Once a transformer coil stands on its core limb, a wedge is tapped down behind it to take up all play. This part is the wedge's seat on the limb. Heights are from the coil's foot.

- The limb's rear face is 50 mm wide. The coil's inner wrap is nominally 7.0 mm behind it and 470 mm high; the limb runs on about 40 mm past each end of the wrap. The sheet stack may be 1 mm thicker or thinner.
- The wedge is 40 mm wide and 370 mm long, 5.7 mm thick at its head and 2 mm at its tip. Its back lies on the wrap. In a nominal gap its head ends flush at 470 mm.
- Three bands, 25 mm wide and 0.5 mm thick, run round the limb at 55, 235 and 415 mm.
- The coil comes down over this part and, in a nominal gap, needs at least 1 mm of clearance.
- A short circuit presses the coil inward with about 2 MPa.
- It works in mineral oil at up to 100 °C and must insulate. Plan for 4,500 a year.

The wedge narrows by 3.7 mm in 370 mm, a slope of 1 in 100. Its seat has the same slope the other way, so the two tighten along their whole length and press the wrap evenly. Laminated pressboard insulates and suits hot oil. The slope is routed, and the strip is glued to the limb.

At the top it is 1.3 mm thick, which with the wedge's 5.7 mm head fills the 7 mm gap. At the foot it is 6.0 mm, and so leaves the coil its 1 mm in a nominal gap.

The slope runs on for 100 mm below the wedge's nominal tip. If the stack is 1 mm thin, the wedge goes 100 mm deeper and still finds its seat. If it is 1 mm thick, the wedge stops 100 mm higher and is cut off.

The width is 40 mm, like the wedge. Three grooves in the back, 30 mm wide and 0.6 mm deep, clear the bands, and at least 1.1 mm is left over the uppermost.

CAD program (CadQuery, mm):

```python
"""Taper packing. The seat of the wedge, on the limb's rear face."""

import cadquery as cq

PACKETS = [(120, 102), (110, 126), (90, 148), (70, 160), (50, 166)]  # sheet width, and the stack out to that packet
CORE_STACK = PACKETS[-1][1]
BANDS = 3
BAND_PITCH = 180
BAR_T = 5
EYE_Y = 182
WRAP_T = 1
PACK_H = 470
END_PACKING_W = 40
BAND_GROOVE_W, BAND_GROOVE_DEPTH = 30, 0.6
WEDGE_L, WEDGE_TIP_T, WEDGE_SLOPE = 370, 2, 0.01
END_PACKING_T = (EYE_Y - CORE_STACK) / 2 - BAR_T - WRAP_T
WEDGE_GAP, WEDGE_HEAD_T = END_PACKING_T + BAR_T, WEDGE_TIP_T + WEDGE_SLOPE * WEDGE_L
BANDS_Z = [PACK_H / 2 + (k - (BANDS - 1) / 2) * BAND_PITCH for k in range(BANDS)]  # from the foot of the coil pack


def packing(width, *face):
    """Glued on the limb by its back, x = 0, before the coil comes; it is grooved for the bands, and bears the inward force of a short circuit. face: corners (x, z)."""
    grooves = (
        cq.Workplane("YZ")
        .pushPoints([(0, z) for z in BANDS_Z])
        .rect(width, BAND_GROOVE_W)
        .extrude(BAND_GROOVE_DEPTH)
    )
    return (
        cq.Workplane("XZ")
        .polyline([(0, 0), *face, (0, PACK_H)])
        .close()
        .extrude(width / 2, both=True)
        .cut(grooves)
    )


top = WEDGE_GAP - WEDGE_HEAD_T

result = packing(END_PACKING_W, (top + WEDGE_SLOPE * PACK_H, 0), (top, PACK_H))
```
